A servo's fastest wheel turns at about 4,600 rpm and should be quiet; it takes 7 N at the teeth from a steel motor pinion and passes the torque to a steel pinion on its own axis. Taking the top of the bush under that pinion as zero, the motor pinion (10 teeth, module 0.3, 25 degrees, shift +0.35) stands 9.0 away with full teeth from -1.0 to 1.0, and the wheel's own pinion offers a stub of 11 shortened teeth (module 0.3, 25 degrees, shift +0.45, thinned by 0.02 for backlash), 3.7 across, from 0 to 1.0, under a shoulder. Below are a bush 5.0 across, a boss 7.2 across up to -0.2 and a floor at -1.2; around it is a well 15.8 across, and the next wheel turns at 1.4. Yearly need: 20,000.

Light load, high speed and a call for quiet suit acetal on steel, and 20,000 a year suits a mould. The centres give 50 teeth, with a -0.35 shift to match the pinion. Tips at 15.3 clear the well by 0.25.

The teeth need width, but bush and boss are in the way. So the wheel is dished underneath: a rim 1.9 high reaches down round the boss, and the web over the bush is 0.9 thick. The dish is 10.0 across at its mouth and drafted.

The hole copies the pinion's stub, 0.06 tight over the tips and clear at the roots. The teeth carry the torque, and the resin need not grip a smooth shaft.

Three gates, evenly spaced at 6.0 radius, keep the wheel round as it fills. Each lies in a pocket 0.3 deep, so its stub can't scrape the floor.

The model, in build123d:

```python
"""First wheel. Dished underneath, so that its rim reaches down round the lower bush. Origin: on the axis, level with the rim's underside, 0.9 below the top of that bush."""

import math
from collections import namedtuple
from build123d import *

UP = (Align.CENTER, Align.CENTER, Align.MIN)
LEAD_IN = 0.3
Gear = namedtuple("Gear", "module teeth shift tip backlash")
PRESSURE_ANGLE = 25
FIRST_WHEEL = Gear(0.3, 50, -0.35, 15.3, 0.05)
FIRST_PINION = Gear(0.3, 11, 0.45, 4.1, 0.02)
FIRST_STUB_D = 3.7
STUB_PRESS = 0.03
RESIN_PRESS = 0.06
EDGE = 0.1  # taper of the gate pockets, on the radius
FIRST_WHEEL_H = 1.9
FIRST_WEB = 0.9
FIRST_DISH_D = 10.0
FIRST_GATES, GATE_RING_R, GATE_POCKET_D, GATE_POCKET_H = 3, 6.0, 1.2, 0.3


def tan(degrees):
    return math.tan(math.radians(degrees))


def polar(radius, radians):
    return radius * math.cos(radians), radius * math.sin(radians)


def teeth_sketch(gear, outside=None, thinner=0.0, root_clear=0.0):
    """Involute teeth with round roots, the first one on +x; outside shortens them."""
    pitch_r = gear.module * gear.teeth / 2
    base_r = pitch_r * math.cos(math.radians(PRESSURE_ANGLE))
    tip_r = (outside or gear.tip) / 2
    root_r = pitch_r + (gear.shift - 1.25) * gear.module
    foot_r = max(base_r, root_r + 0.3 * gear.module)
    thickness = gear.module * (math.pi / 2 + 2 * gear.shift * tan(PRESSURE_ANGLE)) - gear.backlash - thinner
    step = 2 * math.pi / gear.teeth

    def roll(radius):
        return math.sqrt((radius / base_r) ** 2 - 1)

    def flank(middle, side):
        """Five points of the involute, for two arcs."""
        rolls = [roll(foot_r) + (roll(tip_r) - roll(foot_r)) * k / 4 for k in range(5)]
        at_base = thickness / (2 * pitch_r) + roll(pitch_r) - math.atan(roll(pitch_r))
        return [polar(base_r * math.hypot(1, t), middle + side * (at_base - t + math.atan(t))) for t in rolls]

    rising, falling = flank(0, -1), flank(0, 1)
    way = [*rising, (tip_r, 0), *falling[::-1], polar(root_r + root_clear, step / 2), flank(step, -1)[0]]
    with BuildLine() as tooth:
        for k in range(0, len(way) - 1, 2):
            ThreePointArc(*way[k:k + 3])
    with BuildSketch() as sketch:
        make_face([edge.rotate(Axis.Z, 360 * k / gear.teeth) for k in range(gear.teeth) for edge in tooth.edges()])
    return sketch.sketch


def stub_hole_sketch(pinion, stub_d, press=STUB_PRESS):
    """The hole in a wheel for its pinion's stub: tight on tips and flanks, clear at the roots."""
    return teeth_sketch(pinion, stub_d - press, press / 2, 0.15 * pinion.module)


with BuildPart() as wheel:
    extrude(teeth_sketch(FIRST_WHEEL), FIRST_WHEEL_H)
    Cone(FIRST_DISH_D / 2, FIRST_DISH_D / 2 - LEAD_IN, FIRST_WHEEL_H - FIRST_WEB, align=UP, mode=Mode.SUBTRACT)
    with PolarLocations(GATE_RING_R, FIRST_GATES):  # pockets keep the gates' stubs off the well's floor
        Cone(GATE_POCKET_D / 2, GATE_POCKET_D / 2 - EDGE, GATE_POCKET_H, align=UP, mode=Mode.SUBTRACT)
    extrude(stub_hole_sketch(FIRST_PINION, FIRST_STUB_D, RESIN_PRESS), FIRST_WHEEL_H, mode=Mode.SUBTRACT)

result = wheel.part
```
